- The arm of a robot's flipper: it carries a toothed belt between a wheel and a tip idler, and lies in the belt's middle plane.
- Datum: the flipper's shaft; x toward the tip.
- Hub: spigot 25, flange 44 across on one side, six M4 threads on a 35 circle, one of them on the x axis.
- Idler axle: 8 across, at x 257.2, to be moved ±2.5 to tension the belt.
- Belt: inner face at radius 79.7 round the shaft and 25.5 round the idler, with a middle rib 4 high inside.
- Wheels and idlers are split in halves, 5 apart; the plate passes between them.
- Belt guides: M3 screws at (100.6, ±44.4) and (204.2, ±22).
- Loads: 100 N m from the hub, reversing, without play; 100 N sideways at the tip.
- A tow line must find a hold.
- 600 a year, two per robot. Mud, stones, water.

The plate is 5 thick and needs a gap of 7, with 1 mm free on each side at rest. The brief's halves stand 5 apart, so I ask the designers of the wheels and idlers to set the inner face of each half back by 1 mm. I also ask for the hub's flange 1 mm further out, idler collars 1 mm shorter, and longer screws: M4 x 10 into the hub and M3 x 16 through the guides. The flange then stands 0.5 mm in the way of the 6 mm pin that holds the hub on its shaft, so its back needs a groove there, 7 wide and 1 deep, to let the pin in.

100 N sideways at the tip bends the section at the flange's edge, about 80 wide, with 23.5 N m / 333 mm³ = 71 MPa. 6061 would take that too, but 7075, with a yield near 500, stays straight under harder knocks from stones. It's flat, so it's laser-cut.

Stiffness decides the thickness. At the wheel's rim, 58 mm out from the flange, the same 100 N bends it by 100 x (58² x 235 / 2 - 58³ / 6) / (71,000 x 970 mm⁴) = 0.5 mm, with 1 mm free. A plate of 3, which is all that a gap of 5 affords, would be strong enough but too limp: it would bend 2.4 mm, and rub on the turning wheel from about 40 N.

The outline follows the belt 1 mm inside its rib, about 120 across at the widest, and narrows to the tip.

The six screws alone can't hold the torque: 6 x 2.5 kN x 0.15 x 17.5 mm = 39 N m. So four 4 mm dowels stand between them on the same circle. Each takes 100 / 17.5 mm / 4 = 1,430 N, or 71 MPa on the plate. Their holes are reamed through plate and hub together, 0.02 tight, and the two stay a pair.

The idler's axle is clamped in a slot 8.2 wide with 5 mm of travel. A 6 mm hole at x 98 takes the tow line.

CAD program (build123d, mm):

```python
"""Flipper plate."""

import math
from build123d import *

CLEAR = {2: 2.4, 2.5: 2.9, 3: 3.4, 4: 4.5, 5: 5.5, 8: 8.4}  # ISO 273
PIN_FIT = 0.02
FLIPPER_L = 257.2
TOOTH_H = 2.5
RIB_H = 4
CORD = (0.8, 1.5)
TRACK_PITCH = 12.7
WHEEL_TEETH = 40
CORD_H = sum(CORD) / 2  # the pitch line: the teeth are spaced along the cords, which are as long round a wheel as on a run
LAND_R, TIP_LAND_R = round(WHEEL_TEETH * TRACK_PITCH / (2 * math.pi) - CORD_H, 1), 25.5  # inner face of the belts round the wheels and round the tip idlers
FLIPPER_PLATE_T = 5  # in a gap of 7; a plate of 3 would bend until it rubs on the wheel
FLIPPER_HUB_D = 25
FLIPPER_PCD = 35
FLIPPER_DOWEL = (4, 10)
FLIPPER_DOWEL_ANGLES = (30, 150, 210, 330)
IDLER_BEARING = (8, 16, 5)
IDLER_SLOT = 5
IDLER_AXLE_D = IDLER_BEARING[0]
SHOE_FROM = 60
SHOE_L = 164
SHOE_H = 20
SHOE_SCREWS = 53
Z = Vector(0, 0, 1)
CUT = Mode.SUBTRACT
DOWN = (Align.CENTER, Align.CENTER, Align.MAX)
SIDES = (-1, 1)  # either side of the x axis, and either end of a belt guide


def polar(r, angle):
    return r * math.cos(math.radians(angle)), r * math.sin(math.radians(angle))


def spots(out, points):
    """Places on a face that looks along out."""
    return [Plane(p, z_dir=out).location for p in points]


def bolt_circle(pcd, count, z, out=Z, start=0, at=(0, 0)):
    return spots(out, [Vector(*at, z) + Vector(polar(pcd / 2, start + k * 360 / count)) for k in range(count)])


def drill(places, d, depth):
    with Locations(*places):
        Cylinder(d / 2, depth, align=DOWN, mode=CUT)


def outline(plane, corners):
    """A closed sketch through corners (u, v); a third number rounds that corner."""
    area = sum(a[0] * b[1] - a[1] * b[0] for a, b in zip(corners, [*corners[1:], corners[0]]))
    with BuildSketch(plane) as sketch:
        Polygon(*[c[:2] for c in corners[::1 if area > 0 else -1]], align=None)
        for u, v, r in (c for c in corners if len(c) > 2):
            fillet(sketch.vertices().sort_by_distance((u, v, 0))[0], r)
    return sketch.sketch


def plan(z):
    return Plane.XY.offset(z)


def shoe_places():
    """The middle of each flipper guide at the tips of the belt's teeth: x along the run, y toward the belt."""
    slope = math.degrees(math.asin((LAND_R - TIP_LAND_R) / FLIPPER_L))
    return [Rot(0, 0, -s * slope) * Pos(SHOE_FROM + SHOE_L / 2, s * (LAND_R - TOOTH_H - 0.2), 0) * Rot(0, 0, 90 - 90 * s) for s in SIDES]


def shoe_screws(z, out=Z):
    return spots(out, [(*tuple((p * Pos(s * SHOE_SCREWS, -0.62 * SHOE_H, 0)).position)[:2], z) for p in shoe_places() for s in SIDES])


def flipper_dowels(z, out=Z):
    return spots(out, [(*polar(FLIPPER_PCD / 2, a), z) for a in FLIPPER_DOWEL_ANGLES])


slope = math.degrees(math.asin((LAND_R - TIP_LAND_R) / FLIPPER_L))
edge = [tuple((Rot(0, 0, -slope) * Pos(s, LAND_R - RIB_H - 1, 0)).position)[:2] for s in (SHOE_FROM, SHOE_FROM + SHOE_L + 6)]
half = [(-25, 22, 20), (*edge[0], 10), (*edge[1], 5), (FLIPPER_L + 12, 9, 6)]
t = FLIPPER_PLATE_T
with BuildPart() as plate:
    extrude(outline(plan(-t / 2), half + [(x, -y, r) for x, y, r in half[::-1]]), t)
    drill([Pos(0, 0, t / 2)], FLIPPER_HUB_D + 0.2, t)
    drill(bolt_circle(FLIPPER_PCD, 6, t / 2), CLEAR[4], t)
    drill(flipper_dowels(t / 2), FLIPPER_DOWEL[0] - PIN_FIT, t)
    with BuildSketch(plan(-t / 2)):
        with Locations((FLIPPER_L, 0)):
            SlotCenterToCenter(IDLER_SLOT, IDLER_AXLE_D + 0.2)
    extrude(amount=t, mode=CUT)
    drill([Pos(98, 0, t / 2)], 6, t)  # for a tow line
    drill(shoe_screws(t / 2), CLEAR[3], t)

result = plate.part
```
